One wheel serves all three stages of a small spur gearbox. Datum: the shoulder that it is pushed against.

- Seats: a hollow bronze spigot of 3.522 to 3.530 mm, or a solid steel one of 3.53 mm. Both give at least 3 mm of length from the shoulder.
- Driven at 24:11 by an 11-tooth pinion: module 0.4, 20 degrees, profile shift +0.4, on 7.0 mm centres. The parts slide into mesh at the side away from the shoulder.
- Beside the wheel, a fixed sleeve of 3.5 mm diameter stands 7.0 mm from its axis.
- Worst stage at stall: 61 N at the teeth and 0.26 N m into the seat.
- Greased and enclosed. Three in each of six gearboxes: 9,000 a year.

Twenty-four teeth give the ratio, and a shift of -0.4 cancels the pinion's +0.4, so the centres stay at 0.4 x 35 / 2 = 7.0 mm. That shift thins the tooth roots. With a form factor of about 0.25, 61 N over 3 mm gives 61 / (3 x 0.4 x 0.25) = 203 MPa, so the wheel is steel. A free-cutting grade suits turning, reaming and hobbing 9,000 a year.

The tip circle of 10.08 mm passes the sleeve with 0.21 mm to spare.

The 3.50 mm bore is a press fit and needs no key; 2.4 mm of metal remains between it and the tooth roots. A 0.3 mm countersink on the shoulder side starts the press. The teeth are chamfered 0.3 mm on the opposite side, where the mating pinion enters.

CAD program (FreeCAD, mm):

```python
"""Gear wheel. The shoulder bears on the face at z = 3; z = 0 is the face away from it."""

import math
import FreeCAD as App
import Part
from FreeCAD import Vector

MODULE = 0.4
WHEEL_TEETH = 24
SHIFT = 0.4
BACKLASH = 0.04
WHEEL_W = 3
WHEEL_BORE = 3.5
LEAD_IN = 0.3

ORIGIN = Vector(0, 0, 0)
UP = Vector(0, 0, 1)


def tan(degrees):
    return math.tan(math.radians(degrees))


def polar(radius, degrees):
    return Vector(radius * math.cos(math.radians(degrees)), radius * math.sin(math.radians(degrees)), 0)


def spline(points):
    curve = Part.BSplineCurve()
    curve.interpolate(points)
    return curve.toShape()


def tip_d(teeth, shift):
    return MODULE * (teeth + 2 + 2 * shift)


def gear_outline(teeth, shift):
    """Involute teeth of 20 degrees, the first one on +x."""
    pitch, tip = MODULE * teeth / 2, tip_d(teeth, shift) / 2
    base, root = pitch * math.cos(math.radians(20)), tip - 2.25 * MODULE
    thickness = MODULE * (math.pi / 2 + 2 * shift * tan(20)) - BACKLASH

    def half_angle(radius):
        roll = math.acos(min(base / radius, 1))
        return math.degrees(thickness / (2 * pitch) + tan(20) - math.tan(roll) + roll) - 20

    start = max(base, root)
    radii = [start + (tip - start) * (k / 4) ** 1.5 for k in range(5)]
    edges = []
    for tooth in range(teeth):
        middle, step = 360 * tooth / teeth, 360 / teeth
        rise = [polar(r, middle - half_angle(r)) for r in radii]
        fall = [polar(r, middle + half_angle(r)) for r in reversed(radii)]
        if root < base:
            edges.append(Part.makeLine(polar(root, middle - half_angle(base)), rise[0]))
        edges.append(spline(rise))
        edges.append(Part.makeCircle(tip, ORIGIN, UP, middle - half_angle(tip), middle + half_angle(tip)))
        edges.append(spline(fall))
        if root < base:
            edges.append(Part.makeLine(fall[-1], polar(root, middle + half_angle(base))))
        edges.append(Part.makeCircle(root, ORIGIN, UP, middle + half_angle(start), middle + step - half_angle(start)))
    return Part.Face(Part.Wire(edges))


wheel = gear_outline(WHEEL_TEETH, -SHIFT).extrude(Vector(0, 0, WHEEL_W))

# The chamfer on those ends of the teeth that slide into mesh; the seam of the cone lies in a tooth gap
lead_r = tip_d(WHEEL_TEETH, -SHIFT) / 2 - LEAD_IN
tooth_lead = Part.makeCone(lead_r, lead_r + WHEEL_W, WHEEL_W)
wheel = wheel.common(tooth_lead.rotated(ORIGIN, UP, 180 / WHEEL_TEETH))

# The bore, countersunk at the shoulder
wheel = wheel.cut(Part.makeCylinder(WHEEL_BORE / 2, WHEEL_W))
wheel = wheel.cut(Part.makeCone(WHEEL_BORE / 2, WHEEL_BORE / 2 + LEAD_IN, LEAD_IN, Vector(0, 0, WHEEL_W - LEAD_IN)))

result = wheel
Part.show(result)
```
